Design the small pinion of the fastest compound gear in a servo. It runs in grease on a fixed, hardened pin 1.47 mm across, at about 3,500 rpm, and passes on 0.022 N m at stall.

With the gearbox deck as zero height:
- a bush flange ends at 0.3 mm and carries the pinion's lower end;
- a brass wheel, 0.9 mm thick with a 2.8 mm bore, must be fixed to the pinion with its top face at 1.3;
- the driven wheel stands 9 mm away: 50 teeth, module 0.3, 20 degrees, shift -0.4, face from 1.7 to 2.9, thinned 0.02 mm for a total backlash of 0.03;
- another gear on the same pin begins at 3.2.

The pin is pushed in from above. The reduction is 5:1. Gear teeth cannot be finished after hardening here. Quantity: 50,000 a year.

Ten teeth give the 5:1 step, and a shift of +0.4 keeps their roots from being badly undercut. It also leaves about 0.5 mm of wall between the tooth roots and the 1.5 mm bore.

Each tooth works five times as often as a tooth of the driven wheel, under 0.022 / 0.0015 = 15 N, so the pinion is 42CrMo4, bought quenched and tempered to about 30 HRC and not hardened after cutting.

The teeth are hobbed over the whole length, then stand on a stump turned down to 2.84 mm for the brass wheel. The tooth stubs press into its bore with 0.04 mm of grip, and the full teeth above form the shoulder at 1.3 mm.

The pinion reaches from 0.35 to 3.15 mm, leaving 0.05 mm at each end. The bore gives 0.03 mm of running play, and a 0.3 mm chamfer at the top guides the pin.

The model, in CadQuery:

```python
"""First pinion, upright on the Z axis. The gearbox deck, zero height in the brief, is at z = 23.7 here."""

import math
import cadquery as cq

LEAD_IN = 0.3


class Gear:
    def __init__(self, module, teeth, shift, backlash, z0, z1):
        self.module, self.teeth, self.shift = module, teeth, shift
        self.backlash, self.z0, self.z1 = backlash, z0, z1


PRESSURE_ANGLE = 20
FIRST_WHEEL = Gear(0.3, 50, -0.4, 0.02, 24.1, 25)
FIRST_PINION = Gear(0.3, 10, 0.4, 0.01, 24.05, 26.85)
FIRST_BORE = 2.8
SERRATION_GRIP = 0.04  # a wheel's press closes the steel pinion's bore by less than 0.01
EDGE = 0.1
PIN_BORE = 1.5


def polar(radius, angle):
    return radius * math.cos(math.radians(angle)), radius * math.sin(math.radians(angle))


def half_section(points):
    """The half section of a round piece from (radius, z) corners, ready to be revolved about Z."""
    return cq.Workplane("XZ").polyline(points).close()


def pitch_radius(gear):
    return gear.module * gear.teeth / 2


def tip_radius(gear):
    return pitch_radius(gear) + gear.module * (1 + gear.shift)


def root_radius(gear):
    return pitch_radius(gear) - gear.module * (1.25 - gear.shift)


def tooth_gaps(gear):
    """The gaps between the involute teeth of a spur gear, with a tooth on +X, over the gear's full height."""
    pressure = math.radians(PRESSURE_ANGLE)
    base, root, tip = pitch_radius(gear) * math.cos(pressure), root_radius(gear), tip_radius(gear)
    at_pitch = (math.pi / 2 - 2 * gear.shift * math.tan(pressure) + gear.backlash / gear.module) / gear.teeth

    def flank(radius, side):
        roll = math.acos(min(base / radius, 1))
        half_gap = at_pitch - (math.tan(pressure) - pressure) + (math.tan(roll) - roll)
        return polar(radius, side * math.degrees(half_gap))

    foot, past = max(base, root), tip + 0.02
    gap = (
        cq.Workplane("XY", origin=(0, 0, gear.z0))
        .moveTo(*flank(root, -1))
        .lineTo(*flank(foot, -1))
        .threePointArc(flank((foot + tip) / 2, -1), flank(past, -1))
        .lineTo(tip + gear.module, 0)
        .lineTo(*flank(past, 1))
        .threePointArc(flank((foot + tip) / 2, 1), flank(foot, 1))
        .lineTo(*flank(root, 1))
        .threePointArc((root, 0), flank(root, -1))
        .close()
        .extrude(gear.z1 - gear.z0)
        .val()
    )
    return (
        cq.Workplane("XY")
        .polarArray(0, 180 / gear.teeth, 360, gear.teeth)
        .eachpoint(lambda loc: gap.moved(loc))
    )


gear = FIRST_PINION
wheel_bore = FIRST_BORE
shoulder_z = FIRST_WHEEL.z1
end_z, far_z = gear.z0, gear.z1

stub_r, bore_r = (wheel_bore + SERRATION_GRIP) / 2, PIN_BORE / 2
near, far = EDGE, LEAD_IN
pinion = half_section([
    (bore_r, end_z + near), (bore_r + near, end_z), (stub_r - LEAD_IN / 2, end_z), (stub_r, end_z + LEAD_IN),
    (stub_r, shoulder_z), (tip_radius(gear), shoulder_z), (tip_radius(gear), far_z), (bore_r + far, far_z), (bore_r, far_z - far),
]).revolve(360, (0, 0, 0), (0, 1, 0))

result = pinion.cut(tooth_gaps(gear))
```
